- Joins a drone's landing leg to a flat-bottomed block under the hub.
- Datum: where the leg's axis meets the block's underside.
- Block: takes M2.5 screws at the corners of a 26 mm square centred on the datum; its face reaches 18.2 mm inward from the datum, 23 mm outward and 26.7 mm fore and aft.
- Leg: carbon tube, 16 mm outside and 14 mm inside, leaning outward 17° from upright. Its end lies 4 mm along the leg from the datum. A 3.2 mm hole crosses it fore and aft, 22 mm along.
- Landing: 50 N upward at the foot, 259 mm along the leg.
- The leg must neither pull out nor turn.
- Outdoors, wet grass, hot cars.
- Two per craft, 800 a year.

The foot stands 259 x sin 17° = 76 mm out from the datum, so a landing puts 3.8 N m on this joint. Spread over the 26 mm screw pitch, that is at most 73 N on each of the two inner screws.

I mould it in PA6-GF30, which takes heat and damp and gives the slanted shape in one piece. Milling it from solid would waste most of the block.

A 36 mm square flange, 4.5 mm thick, carries a boss that tapers from about 23 to 20.5 mm toward its mouth, thickest where the bending is greatest. The 16.1 mm bore holds the tube over 24 mm and ends in a ledge with a 13 mm hole, so landing force goes into the ledge and not the bolt.

One M3 cross bolt stops pulling and turning. Its ears have a round seat for the head and a hexagon for the nut, and ribs tie them to the flange. Faces are drafted 1° both ways from the leg's plane, where the mould parts.

The part in CadQuery (millimetres):

```python
"""Leg socket."""

from math import cos, radians, sin, tan
import cadquery as cq

SPLAY = 17                      # legs, from upright
DRAFT = 1
CLEAR = {2: 2.2, 2.5: 2.8, 3: 3.2}
NUT = {2: (4, 1.6), 2.5: (5, 2), 3: (5.5, 2.4)}
NUT_PLAY = 0.15
EDGE = 0.3                      # chamfers and lead-ins
SLIT = 1
FLANGE, FLANGE_HIGH, FLANGE_CORNER, FLANGE_SCREWS = 36, 4.5, 3, 26
GATE_LAND = 2                                                             # on the flange's inner edge, parallel to the leg
LEG_BOLT, LEG_MOUTH = 22, 28                                              # along the leg, from the block
LEG_SEAT, LEG_WAY = 4, 13                                                 # the tube's stop
LEG_BOSS_D, LEG_BORE = (23, 20.5), 16.1
LEG_EAR_D, LEG_EAR_HALF, LEG_EAR_SEAT, LEG_HEAD_D, LEG_RIB = 9, 12.5, 10.2, 6, 2


LEG_PLANE = cq.Plane(origin=(0, 0, 0), xDir=(cos(radians(SPLAY)), 0, sin(radians(SPLAY))), normal=(-sin(radians(SPLAY)), 0, cos(radians(SPLAY))))


def leg_turned(points):
    """A solid turned about the slanted leg, from (radius, place along the leg)."""
    plane = cq.Plane(LEG_PLANE.origin, LEG_PLANE.xDir, (0, -1, 0))
    return cq.Workplane(plane).polyline(points).close().revolve(360, (0, 0), (0, 1))


def leg_bore():
    """The leg tube's seat in its socket, along the slanted leg."""
    return leg_turned([
        (0, LEG_SEAT), (0, -LEG_MOUTH - EDGE), (LEG_BORE / 2 + 2 * EDGE, -LEG_MOUTH - EDGE), (LEG_BORE / 2 + 2 * EDGE, -LEG_MOUTH), (LEG_BORE / 2, 2 * EDGE - LEG_MOUTH),
        (LEG_BORE / 2, -LEG_SEAT), (LEG_WAY / 2, -LEG_SEAT), (LEG_WAY / 2 - EDGE, LEG_SEAT),
    ])


def leg_socket_moulding():
    """z = 0 is the face that bears on the block."""
    lean, half = tan(radians(DRAFT)), FLANGE / 2
    bolt = LEG_PLANE.toWorldCoords((0, 0, -LEG_BOLT))
    across = cq.Plane(bolt, LEG_PLANE.xDir, (0, 1, 0))

    # flange: its edges and underside are drafted both ways from the leg's plane
    narrow = half - half * lean
    flange = (
        cq.Workplane("XY")
        .polyline([(-narrow, -half), (narrow, -half), (half, 0), (narrow, half), (-narrow, half), (-half, 0)])
        .close()
        .extrude(-FLANGE_HIGH)
        .edges("|Z").filter(lambda e: abs(e.Center().y) > half / 2)
        .fillet(FLANGE_CORNER)
    )
    underside = (
        cq.Workplane("YZ")
        .polyline([
            (-FLANGE, FLANGE * lean - FLANGE_HIGH), (0, -FLANGE_HIGH), (FLANGE, FLANGE * lean - FLANGE_HIGH),
            (FLANGE, -2 * FLANGE_HIGH), (-FLANGE, -2 * FLANGE_HIGH),
        ])
        .close()
        .extrude(FLANGE, both=True)
    )
    gate = (
        cq.Workplane("XZ")
        .polyline([(-half, GATE_LAND - FLANGE_HIGH), (-half, -FLANGE_HIGH), (GATE_LAND * tan(radians(SPLAY)) - half, -FLANGE_HIGH)])
        .close()
        .extrude(FLANGE, both=True)
    )

    # slanted boss
    boss = leg_turned([
        (0, LEG_SEAT), (0, -LEG_MOUTH), (LEG_BOSS_D[1] / 2 - EDGE, -LEG_MOUTH),
        (LEG_BOSS_D[1] / 2, EDGE - LEG_MOUTH), (LEG_BOSS_D[0] / 2, LEG_SEAT),
    ])

    # a rib fore and aft runs from the flange to the ears of the cross bolt
    rib = (
        cq.Workplane(across)
        .center(0, -LEG_BOLT / 2)
        .rect(LEG_RIB + 2 * LEG_EAR_HALF * lean, LEG_BOLT)
        .extrude(LEG_EAR_HALF - SLIT / 2, both=True, taper=DRAFT)
    )
    ears = cq.Workplane(across).circle(LEG_EAR_D / 2 + LEG_EAR_HALF * lean).extrude(LEG_EAR_HALF, both=True, taper=DRAFT)
    above = cq.Workplane("XY").box(2 * FLANGE, 2 * FLANGE, FLANGE, centered=(True, True, False))

    head = cq.Workplane(across).workplane(offset=-LEG_EAR_SEAT).circle(LEG_HEAD_D / 2).extrude(LEG_EAR_SEAT - LEG_EAR_HALF)
    nut = (
        cq.Workplane(across)
        .workplane(offset=LEG_EAR_SEAT)
        .polygon(6, (NUT[3][0] + NUT_PLAY) / cos(radians(30)))
        .extrude(LEG_EAR_HALF - LEG_EAR_SEAT)
    )
    shank = cq.Workplane(across).circle(CLEAR[3] / 2).extrude(LEG_EAR_HALF, both=True)

    return (
        flange.cut(underside).cut(gate)
        .union(boss).union(rib).union(ears)
        .cut(above)
        .cut(leg_bore())
        .cut(head).cut(nut).cut(shank)
    )


screws = (
    cq.Workplane("XY")
    .rarray(FLANGE_SCREWS, FLANGE_SCREWS, 2, 2)
    .circle(CLEAR[2.5] / 2)
    .extrude(-FLANGE_HIGH)
)

result = leg_socket_moulding().cut(screws)
```
